Each outer door of a substation is held open by a flat stay, 4 mm thick, which is clamped to a fixed point on the 5 mm steel floor. That point lies 420 mm along from the door's hinge edge and 90 mm in from the frame's outer face, and the stay's underside runs 53 mm above the floor. An M8 x 16 wing screw clamps the stay; with the door wide open, the screw's 16 mm boss sinks through a 16.5 mm eye in the stay and bears on the point itself. If a 34 m/s gale (0.69 kPa) catches the largest door, 1,115 x 2,000 mm, its 1.54 kN acts 575 mm from the hinge and the stay only 175 mm, so the stay pulls with 5.1 kN. Rain can blow in while the doors stand open. We need 1,200 a year.

Bending at the floor sizes this post. The stay pulls 55 mm up, so 5,100 x 55 = 280,000 N mm act at the foot. A 25 mm round bar has a section modulus of 1,534 mm³ and sees 183 MPa, below the 225 MPa at which S235 of this thickness yields. A 20 mm bar would see 357 MPa and stay bent.

The 25 mm top also leaves a ring 4 mm wide round the stay's 16.5 mm eye, so the stay can't drop over the post.

It is 53 mm high, turned from bar, tapped and parted off in one clamping. Mild steel welds straight to the floor and is painted with it. The M8 thread is 20 mm deep: the wing screw enters 12 mm through the stay and 16 mm when its boss sits in the eye, so it never bottoms before it clamps.

CAD program (FreeCAD, mm):

```python
"""Stay post. Its top, under the stay, lies on z = 0; its foot stands on the floor at z = -53."""

import FreeCAD as App
import Part
from FreeCAD import Vector


def core_size(d):
    return round(d - PITCH.get(d, 1.5) + 0.01, 1)


PITCH = {4: 0.7, 5: 0.8, 6: 1, 8: 1.25, 10: 1.5, 12: 1.75, 20: 2.5}  # coarse threads; all others are 1.5 fine
BASE_H = 120
BASE_WALL = 6
FLOOR_T = 5
BEARER_TOP = BASE_H - BASE_WALL
FLOOR = BEARER_TOP + FLOOR_T
STAY_Z = 172
STAY_POST_D = 25
STAY_THREAD = 20


def tap(shape, d, depth):
    """A blind thread down from z = 0, with three pitches of core hole under it."""
    core_depth = depth + 3 * PITCH.get(d, 1.5)
    thread = Part.makeCylinder(d / 2, depth, Vector(0, 0, -depth))
    core = Part.makeCylinder(core_size(d) / 2, core_depth, Vector(0, 0, -core_depth))
    return shape.cut(thread).cut(core)


post = Part.makeCylinder(STAY_POST_D / 2, STAY_Z - FLOOR, Vector(0, 0, FLOOR - STAY_Z))

result = tap(post, 8, STAY_THREAD)
Part.show(result)
```
